All the drive electronics of an AGV, about 3 kg, go on one tray that is loaded on the bench and dropped in. 200 a year.

Datum: vehicle centre, x right, y forward; z from the tray's underside. Supports with M5 threads: (±141, 162.5) and (±58, −42). On top: two servo drives at (±94, 135), M4 at 107 apart in y; a computer at (0, 152), M4 on 107 x 56; a mounting rail at (−48, 15), M4 at 100 apart in x; a control board at (108, 10), M3 on 70 x 100 (x by y), 10 mm up. Motor cables pass down through an oval grommet, 100 x 28, at (0, 88).

Wheel arms swing up to about 2 mm below the underside, around x = ±108 to ±152 and y = −35 to 0. Room: x ±170, y −56 to 210. Units are swapped from above.

The arms pass about 2 mm below, so the underside has to stay flat there and any stiffening must point up. A sheet with two raised lips does that: 2.28 mm aluminium 5052, which bends without cracking and weighs a third of steel.

The sheet is 312 mm wide and 248 mm long, and the 15 mm lips run along both sides. It ends 4 mm short of the room's rear limit.

Units are swapped from above, with no reach to a loose nut underneath. Ten 5.4 mm holes therefore take pressed-in M4 nuts for drives, computer and rail, and four 4.2 mm holes take the board's standoffs. The rail's screws, at x = −98 and 2, lie inboard of the arms. Holes for pressed fasteners are drilled, since their grip depends on a close diameter.

The four support holes are 6.6 mm for M5, which takes up the error of a welded frame.

CAD program (build123d, mm):

```python
"""Tray."""

from build123d import *

BOTH = (1, -1)
TRAY_T = 2.28
TUBE = 19.05
CLEAR = {3: 3.4, 4: 4.5, 5: 5.5, 6: 6.6, 8: 9}
BRIDGE_Y0 = 172
FRONT_POST_Y = BRIDGE_Y0 - TUBE / 2
TRAY_X, TRAY_Y0, TRAY_Y1, TRAY_LIP = 156, -52, 196, 15
TRAY_STAY_X = 141
TRAY_FRONT_SCREWS, TRAY_REAR_SCREWS = [(s * TRAY_STAY_X, FRONT_POST_Y) for s in BOTH], [(s * 58, -42) for s in BOTH]
GROMMET_Y = 88
GROMMET_CUT = (100, 28)
DRIVE_X = 94
DRIVE_Y = 135
DRIVE_SCREWS = 107
COMPUTER_Y = 152
COMPUTER_SCREWS = (107, 56)
DIN_X0 = -150
DIN_L = 204
DIN_Y = 15
DIN_SCREWS = 100
DIN_X = DIN_X0 + DIN_L / 2
BOARD_X = 108
BOARD_Y = 10
BOARD_SCREWS = (100, 70)
STANDOFF_D = 4.2
CLINCH = {3: (4.2, 6.3, 1.5), 4: (5.4, 7.9, 2)}  # hole in the sheet, diameter, height


def grid(size, x=0, y=0):
    """The four corners of a hole pattern."""
    return [(x + a * size[0] / 2, y + b * size[1] / 2) for a in BOTH for b in BOTH]


UNIT_HOLES = [(s * DRIVE_X, DRIVE_Y + k * DRIVE_SCREWS / 2) for s in BOTH for k in BOTH] + grid(COMPUTER_SCREWS, 0, COMPUTER_Y)
DIN_HOLES = [(DIN_X + s * DIN_SCREWS / 2, DIN_Y) for s in BOTH]
BOARD_HOLES = grid(BOARD_SCREWS[::-1], BOARD_X, BOARD_Y)


def strip(plane, t, *points, inside=None):
    """The section of a bent sheet through the given points of its middle; the inside radius is one thickness, unless given."""
    with BuildSketch(plane) as sketch:
        with BuildLine():
            FilletPolyline(*points, radius=(inside or t) + t / 2)
        trace(line_width=t)
    return sketch.sketch


def rings(spots, d, plane=Plane.XY):
    """Circles for a pattern of holes."""
    with BuildSketch(plane) as sketch:
        with Locations(*spots):
            Circle(d / 2)
    return sketch.sketch


lip = TRAY_X - TRAY_T / 2
with BuildPart() as tray:
    extrude(strip(Plane.XZ.offset(-TRAY_Y1), TRAY_T, (-lip, TRAY_LIP), (-lip, TRAY_T / 2), (lip, TRAY_T / 2), (lip, TRAY_LIP)), TRAY_Y1 - TRAY_Y0, dir=(0, -1, 0))
    with BuildSketch():
        with Locations((0, GROMMET_Y)):
            SlotOverall(*GROMMET_CUT)
    extrude(amount=TRAY_T, mode=Mode.SUBTRACT)
    for spots, d in ((TRAY_FRONT_SCREWS + TRAY_REAR_SCREWS, CLEAR[6]), (UNIT_HOLES + DIN_HOLES, CLINCH[4][0]), (BOARD_HOLES, STANDOFF_D)):
        extrude(rings(spots, d), TRAY_T, mode=Mode.SUBTRACT)

result = tray.part
```
